Please design the flyweight for a motor's start-switch governor. Two work opposite each other, so 3,000 motors a year take 6,000.

Each swings on a 3 mm pin, 23 mm from the shaft's axis and 29.5 mm above the underside of the governor's base, between forks 4.6 mm apart. Near 2,700 rpm it must press a sliding sleeve down by 4 mm. It bears on the sleeve's flat tongue at height 29, 15.5 mm from the axis, and about 22 N is wanted there.

At rest a spring pushes the tongue up with up to 23 N per weight. The weight must then come to a stop against the base, so that this force doesn't reach the switch. The base has a hub of 28 mm diameter up to height 10, and a plate whose top is at height 2.5. The motor is closed and dry inside.

The pull is outward and the sleeve has to go down, so the weight is a bell crank: a bob hanging below the pin and a finger pointing at the shaft. Both lie in one plane, so it is laser-cut from 4 mm steel sheet with no bends. That leaves 0.3 mm on each side in the fork.

It weighs about 8.4 g, with its centre 21.6 mm from the axis. At 2,700 rpm that pulls with 0.0084 × 283² × 0.0216 = 14.5 N. Levers of 11.2 mm for the mass and 7.5 mm for the finger turn this into 22 N.

The finger ends in a 2 mm radius, which rolls and slides on the tongue through about 30° of swing. The bob widens inward into a heel that lies on the hub at rest and takes the spring's force. Its rounded lower corner passes 2 mm above the base's plate. The pin's hole is cut undersize and then drilled to 3.1 mm, because the laser holds only about ±0.1 mm and could take away all the play on the pin.

The model, in OpenSCAD:

```openscad
// Governor weight. A bell crank about its pivot: the bob hangs down, the finger points at the shaft.

$fn = 96;

PIN_D = 3;
BASE_HUB = 28;
PIVOT_X = 23;
PIVOT_Z = 29.5;
FINGER_X = 15.5;
FINGER_R = 2;
WEIGHT_T = 4;
SLEEVE_Z = 26;
TONGUE = [18.5, 4, 3];
FILLET_R = 2.5;

tip = [FINGER_X - PIVOT_X, SLEEVE_Z + TONGUE[2] + FINGER_R - PIVOT_Z];
heel = BASE_HUB / 2 - PIVOT_X + 0.05;  // at rest it lies on the hub and takes the spring's force off the switch

function unit(v) = v / norm(v);

// Points of the arc that rounds corner p between its neighbours a and b
function arc(a, p, b, r, n = 24) =
    let (
        u = unit(a - p),
        v = unit(b - p),
        half = acos(u * v) / 2,
        centre = p + unit(u + v) * r / sin(half),
        start = p + u * r / tan(half) - centre,
        from = atan2(start[1], start[0]),
        sweep = sign(u[1] * v[0] - u[0] * v[1]) * (180 - 2 * half)
    )
    [for (i = [0:n]) centre + r * [cos(from + sweep * i / n), sin(from + sweep * i / n)]];

module rounded_polygon(points, r) {
    n = len(points);
    polygon([
        for (i = [0:n - 1])
            let (p = points[i])
            each (p[0] > 0 || p[1] < -1
                ? arc(points[(i + n - 1) % n], p, points[(i + 1) % n], r)
                : [p])
    ]);
}

module outline() {
    difference() {
        union() {
            rounded_polygon([
                [4, 4.5],
                [tip[0], tip[1] + 1.5],
                [tip[0], tip[1] - 1],
                [-3.5, tip[1] - 1],
                [-3.5, -12],
                [heel, -17],
                [heel, -24],
                [4, -24]
            ], FILLET_R);
            translate(tip) circle(FINGER_R);
        }
        circle(PIN_D / 2 + 0.05);
    }
}

linear_extrude(WEIGHT_T) outline();
```
